- A cabinet door of 2 mm steel hangs on two concealed hinges, 597 mm apart. This is the door's half of one hinge.
- Datum: the hinge's upright pivot axis.
- The door's inner face lies 6 mm in front of the axis. Its edge lies 8 mm to the side of it.
- A 5 mm pin stands fixed in a bracket on the cabinet and rises 7 mm above it. The lug rests on that bracket, which reaches to within 1 mm of the door's inner face, and 5 mm past the axis toward the middle of the door.
- The cabinet's bevelled corner passes 11.4 mm from the axis, and the door swings through 102°. A soft foam seal on the bevel comes within 6 mm of the axis.
- The door weighs about 4 kg. Allow a further 100 N pressed down on its free edge, 246 mm from the axis, which makes about 50 N sideways at each hinge.
- It is painted together with the door. 400 a year.

Fifty newtons is little, so the door's thin sheet and the room in the corner decide the shape. The lug is a flat piece of 5 mm S235, laser-cut, drilled and welded to the door by its edge. The weld runs along the top of that edge, and underneath only over the 10 mm farthest from the axis: nearer to it, a bead would foul the bracket. At 5 mm it leaves the pin 2 mm proud, so the pin bears over the lug's whole thickness.

The back edge is 23 mm long. It runs 18 mm from the axis toward the middle of the door and tapers there, which spreads the load along the 2 mm sheet instead of bending it at one point.

Round the pin the lug reaches only 5 mm past the axis. With the corner cut off by 2.5 mm, its free side lies within 5.9 mm of the axis and its corner at the door within 7.9, so it clears the bevel at 11.4 and only brushes the foam seal, by less than 2 mm. The hole is 5.2 mm, which lets the door turn and forgives a small error between the two hinges. It must be plugged for painting: a coat of 0.06 to 0.08 mm on its wall would take up to 0.16 of the 0.2 mm play. Beside it 2.4 mm of steel remain, ample for 50 N.

CAD program (build123d, mm):

```python
"""Hinge lug."""

import math
from collections import namedtuple
from build123d import *

SHEET = 2
FRONT_X = 12
DOOR_HALF = 127
PIVOT = (FRONT_X + 8, DOOR_HALF - 8)
HINGE_T = 5
HINGE_PIN = (5, 12)
Z = Vector(0, 0, 1)
POINT = math.tan(math.radians(20))  # of a 140 degree drill
Drill = namedtuple("Drill", "at along d depth blind tap pitch thread bore bore_depth cone ream", defaults=(False, 0, 0, 0, 0, 0, 0, False))


def plain(points, along, d, depth, **more):
    return [Drill(Vector(p), Vector(along), d, depth, **more) for p in points]


def chamfered(points):
    """Corners (a, b), or (a, b, size) where one is chamfered."""
    out = []
    for before, p, after in zip(points[-1:] + points[:-1], points, points[1:] + points[:1]):
        for q in (before, after) if len(p) > 2 else (None,):
            f = p[2] / math.dist(p[:2], q[:2]) if q else 0
            out.append((p[0] + f * (q[0] - p[0]), p[1] + f * (q[1] - p[1])) if q else p)
    return out


def outline(points, plane=Plane.XY):
    corners = chamfered(list(points))
    turn = sum(a[0] * b[1] - a[1] * b[0] for a, b in zip(corners, corners[1:] + corners[:1]))
    return plane * Face(Wire.make_polygon([(*p, 0) for p in (corners if turn > 0 else corners[::-1])]))


def section(profile):
    """Half section (radius, z) of a turned piece."""
    return outline(profile, Plane.XZ)


def drill(holes, over=0.0):
    """Cuts the holes in the piece that is being built. Threads are plain, at their major diameter."""
    tools = []
    for h in holes:
        r, lift = h.d / 2, 1 if h.cone else over
        mouth = ([(h.cone / 2 + lift, lift), (r, r - h.cone / 2)] if h.cone else [(h.bore / 2, lift), (h.bore / 2, -h.bore_depth), (r, -h.bore_depth)] if h.bore
                 else [(h.tap / 2, lift), (h.tap / 2, -h.thread), (r, -h.thread)] if h.tap and h.blind else [(h.tap / 2 or r, lift)])
        tool = Solid.revolve(section([(0, lift), *mouth, (mouth[-1][0], -h.depth), (0, -h.depth - POINT * r * h.blind)]), 360, Axis.Z)
        tools.append(tool.moved(Location(Plane(h.at, z_dir=-h.along))))
    add(tools, mode=Mode.SUBTRACT)


Blank = namedtuple("Blank", "sketch t bends base holes", defaults=((), (0, 0), ()))


def bend_radius(t):
    return t if t < 3 else 1.5 * t


def k_factor(t):
    return 0.38 if t < 3 else 0.43


def allowance(t, angle=90):
    return math.radians(abs(angle)) * (bend_radius(t) + k_factor(t) * t)


def folded(blank):
    t, zones, solids = blank.t, [], []
    for bend in blank.bends:
        a, b = Vector(bend.start), Vector(bend.end)
        along = (b - a).normalized()
        half, more = Z.cross(along) * allowance(t, bend.angle) / 2, along * 0.01
        zones.append(Face(Wire.make_polygon([a - more - half, b + more - half, b + more + half, a - more + half])))
    flats = blank.sketch.cut(*zones).faces() if zones else blank.sketch.faces()
    nearest = lambda p: min(flats, key=lambda f: f.distance_to(p))
    todo, left = [(nearest(Vector(blank.base)), Location())], list(blank.bends)
    while todo:
        flat, place = todo.pop()
        solids.append(Solid.extrude(flat, Z * t).moved(place))
        for bend, side in [(bend, side) for bend in left for side in (1, -1)]:
            a, b = Vector(bend.start), Vector(bend.end)
            out = Z.cross(b - a).normalized() * side
            half = out * allowance(t, bend.angle) / 2
            if bend in left and flat.distance_to((a + b) / 2 - half) < 0.01:
                left.remove(bend)
                hinge = Axis(a - half + Z * (t + bend_radius(t) if bend.angle > 0 else -bend_radius(t)), out.cross(Z) * math.copysign(1, bend.angle))
                edge = Face(Wire.make_polygon([a - half, b - half, b - half + Z * t, a - half + Z * t]))
                solids.append(Solid.revolve(edge, abs(bend.angle), hinge).moved(place))
                swing = Pos(hinge.position) * Location((0, 0, 0), hinge.direction, abs(bend.angle)) * Pos(-hinge.position - half * 2)
                todo.append((nearest((a + b) / 2 + half), place * swing))
    return solids[0].fuse(*solids[1:], tol=1e-5) if solids[1:] else solids[0]


def blank_hinge_lug():
    back = FRONT_X + SHEET - PIVOT[0]
    with BuildSketch() as lug:
        add(outline([(back, -18), (back + 3, -18), (5, -3), (5, 5, 2.5), (back, 5)]))
    return Blank(lug.sketch, HINGE_T, holes=plain([(0, 0, 0)], Z, HINGE_PIN[0] + 0.2, HINGE_T))


blank = blank_hinge_lug()

with BuildPart() as piece:
    add(folded(blank))
    if blank.holes:
        drill(blank.holes)

result = piece.part
```
